- Steadies the upper part of an upright lift cylinder on a stacker's mast. The cylinder's foot is screwed down separately.
- Barrel: 52 mm outside, 1827 mm long. The sleeve sits about 1650 mm above its foot.
- The barrel must slide through lengthwise, and float sideways by at least 1.6 mm each way, because the mast's rollers have play.
- Mast frame: a flat steel face 30 mm from the barrel's axis.
- The sleeve is welded to an 8 mm steel ear, 90 mm tall, which bolts to that face.
- Side load: about 400 N, taken as 2% of the rod's 20 kN peak.
- Indoors, painted surroundings. 300 a year.

The sleeve only catches sideways movement, so a plain ring does the job. The frame's face is 30 mm from the axis, and a tube 60 mm in diameter just lies against it. With a 2 mm wall the bore is 56 mm, which gives the 52 mm barrel 2 mm all round. That covers the 1.6 mm of roller play with a little left for paint.

S235 tube is stocked in this size and welds to the ear without preparation. It is sawn to length and needs no machining, since nothing fits closely.

At 120 mm long it extends 15 mm past the ear at each end, so the weld can run the ear's full height. The barrel is loose in the bore, so it touches along a line. With radii of 26 and 28 mm and all 120 mm bearing, 400 N presses steel on steel with about 18 MPa at the peak (Hertz), and with more at one end if the barrel leans. That is no load for the steel, but the barrel's paint may rub through where it works to and fro; indoors it can be touched up.

The model, in build123d:

```python
"""Cylinder sleeve."""

from build123d import *

SLEEVE_D, SLEEVE_WALL, SLEEVE_H = 60, 2, 120  # the barrel floats by 2 each way; the rollers' play moves it by 1.6
STANDING = (Align.CENTER, Align.CENTER, Align.MIN)
CUT = Mode.SUBTRACT


def boss(d, low, high, at=((0, 0),), plane=Plane.XY, mode=Mode.ADD):
    """Round bosses from low to high above a plane."""
    with Locations(*[plane.location * Pos(*p, low) for p in at]):
        Cylinder(d / 2, high - low, align=STANDING, mode=mode)


def bore(d, low, high, at=((0, 0),), plane=Plane.XY):
    boss(d, low, high, at, plane, CUT)


d = SLEEVE_D
wall = SLEEVE_WALL
length = SLEEVE_H

with BuildPart() as piece:
    boss(d, 0, length)
    bore(d - 2 * wall, 0, length)

result = piece.part
```
